A perforated heat shield of about 0.25 kg stands beside a diesel's upright exhaust pipe, outdoors and under engine vibration. Four stand-offs join them, 240 a year: the pipe is 40 mm in diameter, the shield's flat inner faces lie 32 mm from its axis, and the shield must stay cool enough to brush against while air rises freely between the two.

Each stand-off is a bridge for heat, so it should be thin and conduct badly. Stainless 304 does both jobs: it conducts far less than plain steel, and it stands the pipe's temperature without paint.

The tab is laser cut from 1.5 mm sheet, 10 mm wide. With 300 K between pipe and shield, it passes 16 W/mK × 15 mm² × 300 K / 12 mm = 6 W, and all four pass 24 W. The perforated shield has about 0.038 m² of surface, both sides counted, and in still air gives off some 10 W/m²K. The tabs alone thus leave it 24 / (10 × 0.038) = 63 K above the air, too hot to brush against.

So the tab as drawn is too wide, and must be cut to 4 mm before it is made. Four then pass 9.6 W, which warms the shield by 25 K, and at 10 g of shaking the shield's weight bends them with only about 50 MPa. The pipe's radiation comes on top and is not reckoned here: the shield's temperature must still be measured at full load.

One end is cut to the pipe's 20 mm radius, so it fits closely for a small TIG weld. The other is straight and meets the shield's flat face, 12 mm further out. The tab lies level, so its width holds the shield against sideways shaking; at only 10 mm, it blocks little of the rising air. It needs no bend and no hole.

CAD program (build123d, mm):

```python
"""Shield tab. A thin stand-off, about the stack's axis."""

from math import acos, sin, tan
from build123d import *

STACK_D = 40
SHIELD_T = 1.5
SHIELD_GAP = 12
SHIELD_TAB_W = 10


def rounded_path(points, radii, closed=True):
    """Lines through points, with a radius at each corner."""
    corners = []
    for k, (p, r) in enumerate(zip(points, radii)):
        if not r:
            corners.append([p])
            continue
        u, v = (points[k - 1] - p).normalized(), (points[(k + 1) % len(points)] - p).normalized()
        half = acos(u.dot(v)) / 2
        corners.append([p + u * (r / tan(half)), p + (u + v).normalized() * (r / sin(half) - r), p + v * (r / tan(half))])
    edges = []
    for k, corner in enumerate(corners):
        if len(corner) == 3:
            edges.append(Edge.make_three_point_arc(*corner))
        onward = corners[(k + 1) % len(corners)][0]
        if (closed or k < len(corners) - 1) and (onward - corner[-1]).length > 1e-6:
            edges.append(Edge.make_line(corner[-1], onward))
    return Wire(edges)


def outline(points, mode=Mode.ADD):
    """Sketches a closed outline; a point (u, v, r) is a corner of radius r."""
    add(Face(rounded_path([Vector(p[:2]) for p in points], [p[2] if len(p) > 2 else 0 for p in points])), mode=mode)


def rectangle(u0, u1, v0, v1, r=0, mode=Mode.ADD):
    outline([(u0, v0, r), (u1, v0, r), (u1, v1, r), (u0, v1, r)], mode)


def holes(points, d):
    """Round holes in a sketch."""
    with Locations(*[tuple(p) for p in points]):
        Circle(d / 2, mode=Mode.SUBTRACT)


with BuildPart() as p:
    with BuildSketch():
        rectangle(0, STACK_D / 2 + SHIELD_GAP, -SHIELD_TAB_W / 2, SHIELD_TAB_W / 2)
        holes([(0, 0)], STACK_D)
    extrude(amount=SHIELD_T)

result = p.part
```
